- Job: carries the tubular hood over a headlamp on an outdoor cargo carrier, and lets the hood come off when the lamp is changed.
- Datum: the lamp's axis, on the front face of the lamp plate.
- Lamp plate: 100 mm square, with four M5 threads on a 72 mm square about the axis. The flange stays within this plate.
- Lamp: 68 mm in diameter, standing 36 mm forward from the plate. It must pass through the flange.
- Hood: steel tube, 76 mm outside and 72 mm inside, 78 mm long, on the same axis. It becomes one piece with the flange.
- Load: the hood's own weight, vibration, and knocks from branches.
- Environment: rain and mud; hands touch the edges.
- Needed: 200 a year.

The hood has to join this piece for good, yet leave the machine with four screws. Mild steel S235 welds to the steel tube, and a flat laser-cut plate needs no tooling.

The plate is 92 mm square and 3 mm thick, so it stays 4 mm inside the lamp plate all round. Its 72 mm opening matches the tube's bore and leaves 2 mm round the lamp. Outside the tube, a flat ledge of 7.7 mm remains at the middle of each side for the weld.

The four 5.5 mm holes lie in the corners, 51 mm from the axis. That puts their centres 13 mm outside the tube, so a screw head 9.5 mm across clears the tube by 8 mm. The corners are rounded to 10 mm, for the hands that reach round the lamp. That doesn't blunt the cut edges, which the laser leaves square and sharp enough to cut a hand. So they are broken by 0.3 mm on both faces, by brush, before the tube is welded on.

The model, in CadQuery:

```python
"""Hood flange."""

import cadquery as cq

CLEARANCE = {3: 3.4, 4: 4.5, 5: 5.5, 6: 6.6, 8: 9, 10: 11, 12: 13.5}  # ISO 273 medium
HOOD_FLANGE = 92
HOOD_FLANGE_T = 3
HOOD_HOLES = 72
HOOD_SCREW = 5
HOOD_D = 76
HOOD_WALL = 2
BRUSHED_EDGE = 0.3  # cut edges are broken by brush, before the tube is welded on

result = (
    cq.Workplane("XY")
    .box(HOOD_FLANGE, HOOD_FLANGE, HOOD_FLANGE_T, centered=(True, True, False))
    .edges("|Z")
    .fillet(10)
    .faces(">Z")
    .workplane(origin=(0, 0, HOOD_FLANGE_T))
    .hole(HOOD_D - 2 * HOOD_WALL)
    .faces(">Z")
    .workplane(origin=(0, 0, HOOD_FLANGE_T))
    .rarray(HOOD_HOLES, HOOD_HOLES, 2, 2)
    .hole(CLEARANCE[HOOD_SCREW])
    .faces("<Z or >Z")
    .edges()
    .chamfer(BRUSHED_EDGE)
)
```
